- One of two lengthwise members of a cargo rack on a vehicle's lid.
- Datum: middle of its length, on the lid; in mm.
- Lid: 660 long, firm only over the end walls at ±326.
- Four crossbars at ±100 and ±300, 30 wide and with their undersides 4 above the lid, straddle it with notches 40.6 wide, whose ceilings are 20 above the lid.
- An M6 bolt at each crossing goes down into the lid. Round it stands a spacer tube of 12, which must reach from the rail's bottom wall up into the crossbar.
- Worst load: 250 N at one inner crossing.
- Users lash cargo and fix small fittings to it.
- Rain must not collect inside. Its ends will be capped.
- 600 a year.

The notches leave room for a section 40 x 20 mm. A box tube fills it, with a 1.5 mm wall in S235, sawn to 655 mm so that it reaches over both end walls and leaves room for caps.

With 250 N at an inner crossing the moment is 250 x 226 x 426 / 652 = 37 N m. The tube is weakest right there, where the bolt passes: about 43 MPa with both holes taken off.

At each crossing a 7 mm hole goes through both walls, and the upper one is opened to 12.3 mm. The spacer drops through and stands on the lower wall, so the bolt can't crush the tube.

The upper wall also has two 14 mm and six 4 mm holes for lashings and fittings. Water that enters there leaves through 4 mm holes in both side walls near each end, 4 mm above the lid, which would block holes in the bottom. The outer crossbars stand 0.3 mm before the upper half of these holes; the water leaves by the lower half, under the crossbars. All holes are drilled in a jig.

The model, in OpenSCAD:

```openscad
// Rail. The origin is the tube's middle, 10 above the lid; y runs along the tube.

$fn = 96;
eps = 0.1;

RACK_HOLE = 7;
RACK_WALL = 1.5;
RAIL_W = 40;
RAIL_H = 20;
RAIL_L = 655;
BAR_YS = [-300, -100, 100, 300];
SLEEVE_HOLE = 12.3;
RAIL_HOLES = [[14, [0, 262]], [4, [-242, -172, -32, 32, 172, 228]]];
RACK_DRAIN = 4;
RAIL_DRAINS = [[-310, -6], [310, -6]];

module rounded_rectangle(width, height, r) {
    offset(r = r)
        square([width - 2 * r, height - 2 * r], center = true);
}

// Cold-formed tube along y, to both sides.
module box_tube(width, height, wall, length) {
    rotate([90, 0, 0])
        linear_extrude(length, center = true)
            difference() {
                rounded_rectangle(width, height, wall + 0.5);
                rounded_rectangle(width - 2 * wall, height - 2 * wall, 0.5);
            }
}

module rail() {
    difference() {
        box_tube(RAIL_W, RAIL_H, RACK_WALL, RAIL_L);

        for (y = BAR_YS)
            translate([0, y, 0])
                cylinder(d = RACK_HOLE, h = RAIL_H + 2 * eps, center = true);

        for (at = RAIL_DRAINS)
            translate([0, at[0], at[1]])
                rotate([0, 90, 0])
                    cylinder(d = RACK_DRAIN, h = RAIL_W + 2 * eps, center = true);

        // for lashing, fittings and the sleeves, in the upper wall
        for (holes = concat(RAIL_HOLES, [[SLEEVE_HOLE, BAR_YS]]))
            for (y = holes[1])
                translate([0, y, RAIL_H / 2 - 2 * RACK_WALL])
                    cylinder(d = holes[0], h = 2 * RACK_WALL + eps);
    }
}

rail();
```
